Datum: x from the face toward the carriage, y from the syringe's axis, z from the deck.

- Job: hold the far ends of two guide rods and a lead screw on a syringe pump.
- Rods: 6 mm h6 at y = -18 and +18, z = 15.5, gripped without play. Their ends lie at x = 7.5.
- Screw: 3 mm journal at y = -30.5, z = 15.5, ending at x = 5. It runs in a bronze bush, 6 mm outside and 4 mm long, that starts at x = 0.2.
- Deck: 1.2 mm steel with 4.5 mm holes at x = 4.75, y = -40.5 and +25.5; M4 screws come from below.
- A 15.5 mm knob passes overhead, centred at y = 0, z = 32.5.
- Loads: about 45 N sideways from the rear rod; up to 370 N on the inner face if the drive stalls there.
- Room: x to 12, y from -50 to +40.
- Wiped with water and ethanol. 3,000 a year.

Three bores have to stay in line, and everything else is a foot to hold them. I mould it in glass-filled nylon, which brings bores, screw holes and hollows in one shot.

The plate is 9.5 mm thick. The rod sockets are 7.5 mm deep, so the rods seat on a 2 mm floor, and 5.93 mm wide, so they press in with 0.07 mm of grip. The bush's seat is 5.95 mm, with a narrower bore behind it for the journal's tip.

The knob's underside is at 24.75 mm, so I stop the top at 24.3 mm. Solid nylon this thick would sink, so pockets 3.6 mm wide rise from below: to 22 mm between the bores, and only to 11 mm under them. Half a degree of draft lets the core out.

Two holes take M4 heat-set inserts. The foot is narrow for a 370 N stall, so its hold, shared with the rods' grip, has to be tested.

CAD program (OpenSCAD, mm):

```openscad
// End plate.

$fn = 96;

REAR_Y = -46;
SCREW_Y = -30.5;
ROD_Y = 18;
ROD_Z = 15.5;
DRAFT = 1;
RIB_DRAFT = 0.5;
EDGE_R = 1.5;
ROD_SEAT = 5.93;
ROD_L = 174;
ROD_X = -69.5;
END_D = 2.97;
END_BUSH_SEAT = 5.95;
BUSH_L = 4;
INSERT_D = 5;
INSERT_L = 6;
END_X = 97;
END_T = 9.5;
END_FRONT = 32;
END_H = 24.3;
END_BOSSES = [-40.5, 25.5];
END_WALLS = [3.6, 7.2];
END_POCKETS = [  // their ends and heights
    [[-36.5, -1], 11],
    [[1, 21], 11],
    [[-36.5, -34], 22],
    [[-27, -22.5], 22],
    [[-13.5, -1], 22],
    [[1, 13.5], 22]
];
END_SOCKET = ROD_X + ROD_L - END_X;
eps = 0.01;


// A drafted pocket from u[0] to u[1] and from v[0] to v[1], open at the bottom.
module pocket(u, v, high) {
    size = [u[1] - u[0], v[1] - v[0]];
    low = size + 2 * eps * tan(RIB_DRAFT) * [1, 1];
    top = size - 2 * high * tan(RIB_DRAFT) * [1, 1];
    translate([(u[0] + u[1]) / 2, (v[0] + v[1]) / 2, -eps])
        linear_extrude(high + eps, scale = [top[0] / low[0], top[1] / low[1]])
            square(low, center = true);
}

// A cored hole: straight where it grips, drafted beyond.
module seat(d, grip, depth) {
    rotate_extrude()
        polygon([
            [0, -eps], [d / 2, -eps], [d / 2, grip],
            [d / 2 - depth * tan(DRAFT), depth], [0, depth]
        ]);
}

module end_plate_room() {
    for (p = END_POCKETS)
        pocket(END_WALLS, p[0], p[1]);
    for (y = END_BOSSES)
        translate([END_T / 2, y, 0])
            seat(INSERT_D, INSERT_L, END_H - 2);
}

module end_plate_bores() {
    for (b = [
        [-ROD_Y, ROD_SEAT, END_SOCKET],
        [ROD_Y, ROD_SEAT, END_SOCKET],
        [SCREW_Y, END_BUSH_SEAT, BUSH_L + 0.2],
        [SCREW_Y, END_D + 2, END_SOCKET]
    ])
        translate([b[2], b[0], ROD_Z])
            rotate([0, -90, 0])
                cylinder(d = b[1], h = b[2] + 2);
}

// The drafted block, rounded everywhere but around its flat bottom.
module end_plate_body() {
    intersection() {
        hull()
            for (z = [-EDGE_R, END_H - EDGE_R]) {
                inset = z * tan(RIB_DRAFT) + EDGE_R / cos(RIB_DRAFT);
                for (x = [inset, END_T - inset], y = [REAR_Y + inset, END_FRONT - inset])
                    translate([x, y, z])
                        sphere(EDGE_R);
            }
        translate([-1, REAR_Y - 1, 0])
            cube([END_T + 2, END_FRONT - REAR_Y + 2, END_H + 1]);
    }
}

difference() {
    end_plate_body();
    end_plate_room();
    end_plate_bores();
}
```
